- Carrying handle on the lid of a vacuum cleaner; houses the latch that holds bin to body.
- Datum: lid axis, z up it from the lid's lower edge, x to the rear. In use it leans back 43 degrees.
- Lid: 2.9 × 22 mm screws from below, at x -67.3 (head at z 14.5) and at x 65, y ±9.7 (head at z 45, pocket floor at z 47.5).
- Latch: 3 mm pin at x 9.1, z 99.4. Its lever runs 68 mm forward, sloping 27.5 degrees down, with a 15 mm wide pad. Its arm goes down the rear leg. It rocks 3.3 degrees.
- Latch spring: 7.6 mm across, 51 mm ahead of the pin, under the lever.
- A separate cover strip, 27.2 mm wide, closes the back; the front screw ends in its boss.
- Finger room: at least 30 mm under the middle.
- Load: 132 N, one hand.
- 100,000 a year, in view.

The latch has to lie inside the grip and reach down the rear leg, so the handle is a channel, open on its back, where the cover strip closes it. That also lets it mould in ABS with even walls.

The grip is 30.6 mm wide and about 13 mm deep, with a 2 mm floor under the fingers and 2.4 mm sides, and its inner edges are rounded. As a beam of 140 mm with 132 N in the middle it sees 132 × 140 / 4 over about 174 mm³, or 27 MPa, without counting the cover. ABS yields at about 40 MPa. Some 35 mm remain between grip and lid.

The rear leg has two screw bosses. In front, the screw passes through the foot into the cover's boss and clamps both. A side pin in the tool forms the tight holes for the latch pin, and a small peg on the floor centres the spring.

CAD program (CadQuery, mm):

```python
"""Handle."""

from math import cos, radians, sin, tan
import cadquery as cq

THIN = 2
PIN_TIGHT = 2.97
LEAN = 43
BIN = cq.Location((-107.5, 0, 219.5), (0, 1, 0), LEAN)
UPRIGHT = BIN.inverse * cq.Location(cq.Plane.named("XZ"))  # takes the product's (x, z)
LID_R, LID_BACK, LID_SLOPE, LID_CREASE, LID_CROWN = 78, 80.5, 18, 40.5, 5
POCKET_Z = 47.5
HANDLE_W = 15.3
GRIP_OUT = [(-164, 275.5), (-108, 314.3, 65), (-3.5, 285.3, 22), (-3.5, 205)]
GRIP_IN = [(-150, 271), (-107, 300.5, 45), (-18.5, 275.5, 9), (-18.5, 205)]
GRIP = cq.Location((-33, 286, 0), (0, 0, 1), -15.5)  # the latch pin, and the slope of the grip
FRONT_SCREW, REAR_SCREWS = (-67.3, 0), [(65, y) for y in (9.7, -9.7)]
FOOT_TOP = 26.5
LATCH_SPRING = -51


def outline(points):
    """A face through (x, y) or (x, y, corner radius)."""
    face = cq.Sketch().polygon([p[:2] for p in [*points, points[0]]])
    for x, y, *radius in points:
        if radius:
            corner = cq.selectors.NearestToPointSelector((x, y, 0))
            face = face.vertices(corner).fillet(radius[0]).reset()
    return face


def inset(points, t):
    """The same polygon, each side moved inward by t."""
    v = [cq.Vector(*p[:2]) for p in points]
    hand = 1 if sum(a.cross(b).z for a, b in zip(v, v[1:] + v[:1])) > 0 else -1
    moved = []
    for p, before, at, after in zip(points, v[-1:] + v, v, v[1:] + v[:1]):
        a, b = (at - before).normalized(), (after - at).normalized()
        q = at + cq.Vector(0, 0, hand).cross(a + b).multiply(t / (1 + a.dot(b)))
        moved.append((q.x, q.y, *[r - t * (1 if a.cross(b).z * hand > 0 else -1) for r in p[2:]]))
    return moved


def peg(d, length, at, draft, direction=(0, 0, 1)):
    """A round that is d across at its start, narrowing along its length."""
    r = d / 2 - length * tan(radians(draft))
    return cq.Solid.makeCone(d / 2, r, length, cq.Vector(*at), cq.Vector(*direction))


def lid_plan(t):
    a = radians(72)
    corners = inset(
        [
            (LID_R * cos(a), LID_R * sin(a)),
            (67, 60),
            (LID_BACK, 32),
            (LID_BACK, -32),
            (67, -60),
            (LID_R * cos(a), -LID_R * sin(a)),
        ],
        t,
    )[1:5]
    x, y = (LID_R - t) * cos(a), (LID_R - t) * sin(a)
    return (
        cq.Workplane("XY")
        .polyline([(x, y), *corners, (x, -y)])
        .threePointArc((t - LID_R, 0), (x, y))
        .close()
        .val()
    )


SLOPE = radians(LID_SLOPE)
LID_TOP = cq.Plane(
    origin=(0, 0, LID_CREASE),
    xDir=(cos(SLOPE), 0, sin(SLOPE)),
    normal=(-sin(SLOPE), 0, cos(SLOPE)),
)


def lid_hull():
    """The lid as a solid."""
    top = lid_plan(90 * tan(radians(1.5))).translate(cq.Vector(0, 0, 90))
    wall = cq.Workplane(obj=cq.Solid.makeLoft([lid_plan(0), top], True))
    wall = wall.cut(cq.Workplane(LID_TOP).rect(300, 300).extrude(150))
    edge = wall.faces(">Z").wires().val()
    crown = (
        edge.translate(LID_TOP.origin.multiply(-1))
        .scale(0.865)
        .translate(LID_TOP.origin + LID_TOP.zDir.multiply(LID_CROWN))
    )
    return wall.union(cq.Workplane(obj=cq.Solid.makeLoft([edge, crown], True)))


def hoop(path, t, half):
    """All that lies within a handle profile moved in by t, half wide at the grip and narrowing toward the lid."""
    closed = [*path, (path[0][0], path[-1][1])]
    wedge = [(-half + 1.1, 0), (half - 1.1, 0), (half + 0.3, 130), (-half - 0.3, 130)]
    return (
        cq.Workplane(cq.Plane(UPRIGHT))
        .workplane(offset=-30)
        .placeSketch(outline(inset(closed, t)))
        .extrude(60)
        .intersect(cq.Workplane("YZ", origin=(-120, 0, 0)).polyline(wedge).close().extrude(240))
    )


ON_GRIP = UPRIGHT * GRIP

# The hoop, its inner rims rounded
opening = hoop(GRIP_IN, 0, 25)


def on_inner_rim(e):
    middle = e.positionAt(0.5)
    return abs(middle.y) > 10 and opening.val().distance(cq.Vertex.makeVertex(*middle.toTuple())) < 0.01


handle = hoop(GRIP_OUT, 0, HANDLE_W).cut(opening)
handle = handle.edges().filter(on_inner_rim).fillet(3)

# The feet, cut to sit on the lid
handle = (
    handle.cut(lid_hull())
    .cut(cq.Workplane("XY", origin=(0, 0, -40)).box(198, 40, 57, centered=(True, True, False)))
    .cut(
        cq.Workplane("XY", origin=(LID_BACK - 4, 0, 0)).box(
            99 - (LID_BACK - 4), 40, 66, centered=(False, True, False)
        )
    )
)

# The hollow, open to the outside, and the rebate around it
sole = cq.Workplane("XY", origin=(-90, 0, 0)).box(40, 40, FOOT_TOP, centered=(False, True, False))
handle = handle.cut(hoop(GRIP_OUT, -1, HANDLE_W - 2.4).cut(hoop(GRIP_IN, -THIN, 25)).cut(sole))
handle = handle.cut(hoop(GRIP_OUT, -1, HANDLE_W - 1.5).cut(hoop(GRIP_OUT, 1.8, 25)))

# Screws
for x, y in REAR_SCREWS:
    handle = handle.union(cq.Workplane(obj=peg(6.8, 73 - POCKET_Z, (x, y, POCKET_Z), -0.5)))
    handle = handle.cut(cq.Workplane(obj=peg(0.82 * 2.9, 73 - POCKET_Z, (x, y, POCKET_Z), 0.5)))
handle = handle.cut(
    cq.Workplane("XY", origin=(*FRONT_SCREW, 12)).circle(3.3 / 2).extrude(FOOT_TOP - 12)
)

# Latch pin and spring
handle = handle.cut(
    cq.Workplane(cq.Plane(ON_GRIP)).workplane(offset=-20).circle(PIN_TIGHT / 2).extrude(40)
)
handle = handle.union(
    cq.Workplane(obj=peg(4, 4.6 - 2.4, (LATCH_SPRING, -4.6, 0), 31, (0, 1, 0)).moved(ON_GRIP))
)

result = handle
```
